A low-voltage control board sits 8 mm above a power board. Something must keep the control board's underside from the live parts below, even if a part or wire shifts.

1. Control board: 92.5 x 57 mm. Distances run from its front edge and its centre line.
2. Parts at up to 680 V lie below the first 68 mm. The tallest is 7 mm high.
3. Metal spacers, 5.5 mm across flats, touch the underside at 5 mm (±24 mm sideways) and 80 mm (±24.5 mm). They must seat on the bare board.
4. A connector, 3.4 x 19.5 mm, hangs down at 87 mm.
5. Temperature up to about 100 °C. It should stay on the board when that is lifted off.
6. 3,000 a year.

Only 1 mm is left above the tallest part, so a moulded shield has no room. Self-adhesive polyester film, 0.25 mm thick, keeps 0.75 mm free and comes away with the board.

It covers the board's full 57 mm width and runs 75.5 mm back from the front edge. That is 7.5 mm past the last live part, and still ends before the rear spacers and the connector. At the front, each corner is cut back by 9 x 8.5 mm so that the spacers clamp on the board itself. Film under them would creep and loosen the screws. The inner corners are rounded so that a tear has nowhere to start. A steel-rule die cuts the outline from sheet.

CAD program (CadQuery, mm):

```python
"""Board film. Between the control board and the live parts below it.
x = 0 lies 73 mm behind the control board's front edge, and +X points to that edge; y = 0 is the centre line.
z = 0 is the film's underside; its top sticks to the board."""

import cadquery as cq

insulation = 0.25
board_half = 28.5
control_front = 73
spacers = [(x, s * y) for x, y in ((68, 24), (-7, 24.5)) for s in (1, -1)]

rear = spacers[-1][0] + 4.5
film = (
    cq.Workplane("XY", origin=(rear, 0, 0))
    .box(control_front - rear, 2 * board_half, insulation, centered=(False, True, False))
    .edges("|Z")
    .fillet(2)
)
notches = (  # clear of the spacers
    cq.Workplane("XY")
    .pushPoints([(control_front, board_half), (control_front, -board_half)])
    .rect(18, 17)
    .extrude(insulation)
    .edges("|Z")
    .fillet(3)
)

result = film.cut(notches)
```
